Where the wires leave a robot joint they bend sharply over a metal edge, and the joint swings 170° each way under them. We need a guard for that edge. It goes on the end of a round aluminium hub, 23 mm across, whose cylinder is free for 5.5 mm back from the end face. The hole in that face is 12.4 mm and the wire tube behind it has a 12 mm bore, which must stay open. The guard should go on by hand before the wires are threaded, stay put by itself, and come off for service. We use 6,000 a year.

The guard must be smooth to the wires and elastic enough to hold itself, so it is a small cap moulded in TPE. At 6,000 a year a simple mould pays.

Its skirt has a 22.6 mm bore and is stretched over the 23 mm hub, about 1.8%, which grips without glue or screws. The skirt is 4.2 mm long, so it stays within the free 5.5 mm.

The end wall is 1.5 mm thick with a 12 mm hole, the same as the tube's, so it covers the hub's edge without narrowing the way. Both outer edges of that wall are rounded to 1.3 mm. The wires slide over the inner round as the joint turns. The skirt is 1.5 mm thick too, and its inside opens slightly toward a chamfered mouth, which helps it onto the hub and off the core.

The part in CadQuery (millimetres):

```python
"""Cable bush. A cap stretched over the end of the aluminium hub; the wires slide on the rounded edge of its hole."""

import cadquery as cq

TUBE_BORE_R = 6
SLOW_BOSS_R = 11.5
BUSH_WALL, BUSH_SKIRT, BUSH_PRESS = 1.5, 4.2, 0.2
LEAD_IN = 0.3

inside, outside = SLOW_BOSS_R - BUSH_PRESS, SLOW_BOSS_R - BUSH_PRESS + BUSH_WALL
bush = (
    cq.Workplane("XZ")
    .polyline([
        (TUBE_BORE_R, 0),
        (inside, 0),
        (inside + 0.05 * (1 - LEAD_IN / BUSH_SKIRT), -BUSH_SKIRT + LEAD_IN),
        (inside + 0.05 + LEAD_IN, -BUSH_SKIRT),
        (outside + 0.1, -BUSH_SKIRT),
        (outside, BUSH_WALL),
        (TUBE_BORE_R, BUSH_WALL),
    ])
    .close()
    .revolve(360, (0, 0, 0), (0, 1, 0))
    .faces(">Z")
    .edges()
    .fillet(BUSH_WALL - 0.2)
)

result = bush
```
